We need a cap nut that also serves as the visible finial on the crown of an outdoor bronze bell. It holds up the clapper.

Take the flat seat on the crown as datum. The seat is 29 mm wide and at least 14 mm front to back, with a 6.6 mm hole in the middle. An M6 x 1 stud stands 9.5 mm above it. The legs of the bell's hanging loop rise on either side, 33 mm apart, and the loop closes over the top at 47.5 mm. The nut must lift clear of the stud under it and come out forwards.

It is tightened to 3 N m from the front with one spanner, which clamps the crown with about 2.5 kN. It may be undone years later, after rain and dust. Someone pulling the clapper adds 200 N. Yearly need: 300.

The nut has to take a spanner yet look like an ornament, so it is a 19 mm ball on a small hexagonal foot. The ball leaves 7 mm to each leg of the loop. The whole nut is 20.5 mm high, so it lifts over the stud with room to spare.

The foot is 10 mm across flats and 3.5 mm high, for a thin spanner. Its corners span 11.5 mm and stay on the 14 mm seat.

Brass C360 turns cleanly and does not rust. Seat, thread and most of the sphere are cut in one chucking, which keeps the seat square to the thread. The cap follows in a second chucking, and the hexagon is milled last.

The M6 thread is tapped 14 mm deep, 4.5 mm past the stud's tip, so the nut clamps before the stud bottoms. The drill point stops 3 mm short of the top, which keeps the ball closed against rain.

The part in CadQuery (millimetres):

```python
"""Top ball."""

import cadquery as cq

SEAT_Z = 230.5
BALL_D, BALL_Z = 19, 241.5
HEX_AF, HEX_H = 10, 3.5  # the ball's foot takes a thin 10 mm spanner (ISO 272) and is tightened to 3 Nm
THREAD = 6
TAP_DEPTH = 14
DRILL_D = 5
DRILL_DEPTH = 16
DRILL_POINT = 1.5

ball = (
    cq.Workplane("XY", origin=(0, 0, BALL_Z - SEAT_Z))
    .sphere(BALL_D / 2)
    .cut(cq.Workplane("XY").box(2 * BALL_D, 2 * BALL_D, HEX_H, centered=(True, True, False)))
)
foot = (
    cq.Workplane("XY")
    .polygon(6, HEX_AF, circumscribed=True)
    .extrude(HEX_H)
    .rotate((0, 0, 0), (0, 0, 1), 30)
)

# tapped hole with its drill point
bore = (
    cq.Workplane("XZ")
    .polyline([
        (0, 0),
        (THREAD / 2, 0),
        (THREAD / 2, TAP_DEPTH),
        (DRILL_D / 2, TAP_DEPTH),
        (DRILL_D / 2, DRILL_DEPTH),
        (0, DRILL_DEPTH + DRILL_POINT),
    ])
    .close()
    .revolve(360, (0, 0, 0), (0, 1, 0))
)

result = ball.union(foot).cut(bore)
```
